A servo's compound gear needs its larger wheel. The wheel sits on a steel pinion's seat: nine stub teeth, module 0.4, pressure angle 25 degrees, shift +0.3, turned down to 3.72 mm across. The seat is 2.8 mm long from a shoulder, which is z = 0.

It is driven by a steel pinion of 10 teeth, module 0.4, 25 degrees, shift +0.3, on an axis 6.8 mm away, with a reduction of 2.4:1. That pinion's teeth cover z 0 to 3.15. Jammed steering puts 0.29 N m through the wheel.

Neighbours are close. The output shaft leaves a radius of 5.35 mm, and the side wall of the top cover 5.27 mm. Another wheel turns below z -0.4 and one above z 3.15. The space is greased and dry. Yearly need: 10,000.

The reduction gives 24 teeth with a pitch radius of 4.8 mm, so the jam load is 0.29 / 0.0048 = 60 N at the teeth. Using the full 2.8 mm of the seat as face width keeps the root stress near 190 MPa by estimate. Brass C360 bar bears that, runs well against steel and cuts cleanly. Its flanks bed in under a jam, and I accept that wear.

A shift of -0.3 balances the pinion's and keeps the standard centre distance. The tip radius is then 5.08 mm, 0.27 mm clear of the output shaft and 0.19 mm clear of the side wall.

The hole is broached to the outline of the nine stubs, 0.015 mm tighter across their tips. The lobes carry the torque and the light press only holds the wheel in place, so the pinion's thin rim is hardly squeezed. The blank is turned, broached, then hobbed. It stays a plain disc, since a web would save little at this width.

The part in CadQuery (millimetres):

```python
"""Third wheel."""

from math import acos, atan2, cos, degrees, hypot, pi, radians, sin, tan
import cadquery as cq

class Gear:
    """Involute spur teeth over a face width, thinned by their backlash; a wheel grips its pinion by press.
    z is the gear's height above the servo's underside; the part itself is drawn from z = 0, the shoulder."""

    def __init__(self, module, teeth, shift, z, face, addendum=1, backlash=0.008, press=0.015):
        self.module = module
        self.teeth = teeth
        self.shift = shift
        self.z = z
        self.face = face
        self.addendum = addendum
        self.backlash = backlash
        self.press = press

    @property
    def tip_r(self):
        return self.module * (self.teeth / 2 + self.addendum + self.shift)

    @property
    def root_r(self):
        return self.module * (self.teeth / 2 - 1.25 + self.shift)


PRESSURE_ANGLE = 25
SHIFT = 0.3
PINION_ADDENDUM = 0.95
WHEEL_3 = Gear(0.4, 24, -SHIFT, 17.65, 2.8, backlash=0.024)
PINION_3 = Gear(0.4, 9, SHIFT, 12.7, 4.95, PINION_ADDENDUM)


def polar(radius, angle):
    return radius * cos(radians(angle)), radius * sin(radians(angle))


def tooth_flank(gear, tip_r):
    """Radius and half angle of five points on one involute flank, from the round root to the tip."""
    pitch_r, pressure = gear.module * gear.teeth / 2, radians(PRESSURE_ANGLE)
    base_r = pitch_r * cos(pressure)
    half = (pi / 2 + 2 * gear.shift * tan(pressure)) / gear.teeth - gear.backlash / (2 * pitch_r) + tan(pressure) - pressure
    first, last = (tan(acos(base_r / r)) for r in (max(base_r, gear.root_r + gear.module / 4), tip_r))
    rolls = [first + (last - first) * k / 4 for k in range(5)]
    return [(base_r * hypot(1, roll), degrees(half - roll + atan2(roll, 1))) for roll in rolls]


def toothed(gear, tip_r=None):
    """The outline of a gear, with its first tooth on +x; tip_r turns the teeth down."""
    tip_r = tip_r or gear.tip_r
    flank, pitch = tooth_flank(gear, tip_r), 360 / gear.teeth
    root_r, root_half = flank[0]
    outline = cq.Workplane("XY").moveTo(*polar(root_r, -root_half))
    for k in range(gear.teeth):
        turn = k * pitch
        rise, fall = ([polar(r, turn + side * half) for r, half in flank] for side in (-1, 1))
        outline = (
            outline
            .threePointArc(rise[1], rise[2])
            .threePointArc(rise[3], rise[4])
            .threePointArc(polar(tip_r, turn), fall[4])
            .threePointArc(fall[3], fall[2])
            .threePointArc(fall[1], fall[0])
            .threePointArc(polar(gear.root_r, turn + pitch / 2), polar(root_r, turn + pitch - root_half))
        )
    return outline.close()


def stub_r(pinion):
    """A pinion's teeth are turned down to half their height where they pass through the wheel."""
    return round(pinion.root_r + 1.1 * pinion.module, 2)


wheel = WHEEL_3
pinion = PINION_3

bore = toothed(pinion, stub_r(pinion) - wheel.press / 2).extrude(wheel.face)

result = toothed(wheel).extrude(wheel.face).cut(bore)
```
